Meltwater leaves a freeze dryer's drain valve through this tail, onto which the user pushes a soft hose of 6 mm bore by hand. The valve's stainless body is 14 mm across here and has a radial socket of 7.1 mm bore, whose floor is 4.8 mm from the valve's axis and opens into a 5 mm passage. There are 12 mm on either side of the socket's centre line, to a flange and to the body's hub, with a knob 46 mm across beyond it; the water runs by gravity alone, and 300 valves are built a year.

Water that only runs by gravity needs an open way, so the bore is 5 mm, the same as the passage behind it. The tail is turned from 304 bar, like the body, so it doesn't rust and can be soldered into the socket; its 7 mm root has 0.1 mm of play there for the solder.

It is 22 mm long. Its tip ends 26.8 mm from the valve's axis, almost 4 mm beyond the knob's rim, so the hose can be started past the knob. About 20 mm stand clear of the body for the hose to grip.

The tip is 6 mm across and just enters the hose. It widens to a ridge of 8 mm, then steps back to 7 mm. The hose closes behind that step and holds without a clamp.

CAD program (CadQuery, mm):

```python
"""Valve spout. z = 0 is its root, on the socket's floor 4.8 mm from the valve's axis; the tip points to -Z."""

import cadquery as cq

SEAT_BORE = 5
SPOUT_D = 7
SPOUT_L = 22


def barb(d, tip, root):
    """Outline of a hose tail from its root to its tip; the hose is 1 narrower than it."""
    return [(d / 2, root), (d / 2, tip + 5), (d / 2 + 0.5, tip + 5), (d / 2 + 0.5, tip + 4), (d / 2 - 0.5, tip)]


SPOUT_OUTSIDE = barb(SPOUT_D, -SPOUT_L, 0)
profile = [*SPOUT_OUTSIDE, (SEAT_BORE / 2, -SPOUT_L), (SEAT_BORE / 2, 0)]

result = cq.Workplane("XZ").polyline(profile).close().revolve(360, (0, 0, 0), (0, 1, 0))
```
